A control cabinet in a dusty wood shop needs a removable front. Floor and lid are 915 mm wide and 584 mm apart, and their right front corner is rounded to 52 mm. The front wraps round that corner and ends 75 mm along the side, where the next sheet begins after a 3 mm seal. The left wall's edge stands 5 mm behind the front plane, with a 3 mm seal between it and the front. Seals of the same height run along floor and lid. Two posts stand 2 mm behind the front plane, centred 16 and 845 mm from the left edge, each with M6 threads 62 and 522 mm above the floor. An M6 earth stud goes in 80 mm from the left and 67 mm up. Yearly quantity: 120.

The front is a single laser-cut sheet of 2 mm DC01 with one large bend. An inside radius of 50 mm brings the outside to 52, so it follows the rounded floor and lid, and the seal is squeezed evenly round the corner. After the bend 23 mm of flat is left on the side, a straight edge for the upright seal.

The height is 578 mm, 3 mm short at top and bottom for the seals.

Four 6.6 mm holes match the posts' M6 threads. The sheet lies directly on the posts, so tightening the screws can't bow it. The right-hand post ends 8 mm before the curve begins, and its screws pull on flat metal.

Screws instead of hinges suit a cover that is opened only for electrical work. The wrapped corner stiffens the right edge. The earth stud gets a plain 6 mm hole, because paint and rubber seals would otherwise insulate the loose sheet.

CAD program (build123d, mm):

```python
"""Cabinet door. The origin is the middle of the whole cabinet: 457.5 from the left edge, 300 behind the front plane and 292 above the floor; y runs to the rear and z up."""

from dataclasses import dataclass, replace
from functools import cache
from build123d import *

UP = (0, 0, 1)
DOWN = (0, 0, -1)
RIGHT = (1, 0, 0)
REAR = (0, 1, 0)
FRONT = (0, -1, 0)
HANG = (Align.CENTER, Align.CENTER, Align.MAX)
CUT = Mode.SUBTRACT
CLEARANCE = {4: 4.5, 5: 5.5, 6: 6.6, 8: 9, 10: 11, 2.9: 3.2, 4.8: 5.5}
COUNTERBORE = {5: 10, 6: 11, 8: 15, 10: 18}


def about(middle, size):
    return middle - size / 2, middle + size / 2


def onward(start, size):
    return tuple(sorted((start, start + size)))


def frame(origin, along=RIGHT, up=UP):
    return Location(Plane(origin, x_dir=along, z_dir=up))


def facing(out, points):
    return [Location(Plane(point, z_dir=out)) for point in points]


class Span:
    """The room that a piece takes in the machine; the piece's origin is its middle."""

    def __init__(self, x, y, z):
        self.x, self.y, self.z = x, y, z
        self.size = tuple(b - a for a, b in (x, y, z))
        self.mid = Vector(*((a + b) / 2 for a, b in (x, y, z)))
        self.place = Pos(self.mid)

    def side(self, axis, offset=0):
        """The piece's first face across that axis, but its rear one across y, as a sketch plane that counts like the machine."""
        plane = {"x": Plane.YZ.offset(self.x[0]), "y": Plane.XZ.offset(-self.y[1]), "z": Plane.XY.offset(self.z[0])}[axis].offset(offset)
        return Plane(plane.origin - self.mid, plane.x_dir, plane.z_dir)

    def moved(self, **middle):
        return Pos(*(middle.get(axis, value) for axis, value in zip("xyz", self.mid)))


@dataclass
class Screws:
    """Like screws, each seat under its head with z outward; sunk is the room that the head needs above its seat."""
    kind: str
    d: float
    length: float
    seats: list
    sunk: float = 0
    nutted: bool = False

    def on(self, *places):
        return replace(self, seats=[place * seat for place in places for seat in self.seats])


BUTTON = "ISO7380"
RIB_T, RIB_PITCH, RIB_COUNT = 10, 960, 4
RIB = Span(about(-1700, RIB_T), (50, 2230), (110, 560))
RIB_XS = [RIB.mid.X + k * RIB_PITCH for k in range(RIB_COUNT)]
END_PLATE = Span(about(RIB_XS[-1] + RIB_PITCH, RIB_T), (0, RIB.y[1]), (RIB.z[0], 680))
FRONT_SPINE = Span((-2610, END_PLATE.x[0]), about(1715, 150), (330, 580))
REAR_SPINE = Span(FRONT_SPINE.x, about(2155, 150), FRONT_SPINE.z)
SPINE_END = Span(onward(FRONT_SPINE.x[0], -RIB_T), (880, REAR_SPINE.y[1]), (RIB.z[0], 590))
SKIN_T = 2
CABINET = Span((SPINE_END.x[0], RIB.x[0]), (0, 600), (183, 767))
CABINET_LID = Span(CABINET.x, CABINET.y, onward(CABINET.z[1], 3))
DOOR_RADIUS = 50
DOOR_RETURN = 75
POST_SPOTS = [(x, y) for y, xs in ((12, (-2604, -1775)), (588, (-2604, -1721))) for x in xs]
DOOR_SCREWS = Screws(BUTTON, 6, 12, facing(FRONT, [(x, 0, z) for x, _ in POST_SPOTS[:2] for z in about(CABINET.mid.Z, 460)]))
SEAL_GAP = 3
DOOR_LINE = [(CABINET.x[0], 0), (CABINET.x[1], 0), (CABINET.x[1], DOOR_RETURN)]
EARTH_STUD = (6, 16)
SHEET_EARTHS = {"Cabinet door": (frame((-2540, SKIN_T, 250), UP, REAR), SKIN_T), "Cabinet shell": (frame((CABINET.x[0] + SKIN_T, 380, 250), UP, RIGHT), SKIN_T), "Cabinet lid": (frame((-2500, 240, CABINET.z[1]), REAR, DOWN), CABINET_LID.size[2])}


def bore(place, seats, d, depth):
    """Holes from each seat inward; place is where the piece stands among the seats."""
    with Locations(*(place.inverse() * seat for seat in seats)):
        Cylinder(d / 2, depth, align=HANG, mode=CUT)


def clear(place, *sets):
    """Clearance holes for the screws, counterbored where their heads are sunk."""
    for screws in sets:
        bore(place, screws.seats, CLEARANCE[screws.d], screws.length)
        if screws.sunk:
            bore(place, [seat * Pos(0, 0, screws.sunk) for seat in screws.seats], COUNTERBORE[screws.d], screws.sunk)


def beside(points, gap):
    """The polyline that runs gap to the left of the points."""
    ways = [(Vector(b) - Vector(a)).normalized() for a, b in zip(points, points[1:])]
    lefts = [Vector(-way.Y, way.X) for way in (ways[0], *ways, ways[-1])]
    return [Vector(point) + (a + b) * (gap / (1 + a.dot(b))) for point, a, b in zip(points, lefts, lefts[1:])]


def folded(points, thickness, *radii):
    """The section of a sheet that lies to the left of the points, with those inside radii."""
    near, far = beside(points, 0), beside(points, thickness)
    leftward = [(b - a).cross(c - b).Z > 0 for a, b, c in zip(near, near[1:], near[2:])]
    radii = radii * len(leftward) if len(radii) == 1 else radii
    with BuildSketch() as section:
        with BuildLine():
            FilletPolyline(*near, radius=[r + thickness * left for r, left in zip(radii, leftward)])
            FilletPolyline(*far, radius=[r + thickness * (not left) for r, left in zip(radii, leftward)])
            Line(near[0], far[0])
            Line(near[-1], far[-1])
        make_face()
    return section.sketch


def stud_hole(place, sheet):
    seat, thickness = SHEET_EARTHS[sheet]
    bore(place, [seat], EARTH_STUD[0], thickness)


@cache
def make_cabinet_door():
    with BuildPart() as door:
        with BuildSketch(CABINET.side("z", SEAL_GAP)):
            add(folded(DOOR_LINE, SKIN_T, DOOR_RADIUS))
        extrude(amount=CABINET.size[2] - 2 * SEAL_GAP)
        clear(CABINET.place, DOOR_SCREWS)
        stud_hole(CABINET.place, "Cabinet door")
    return door.part


result = make_cabinet_door()
```
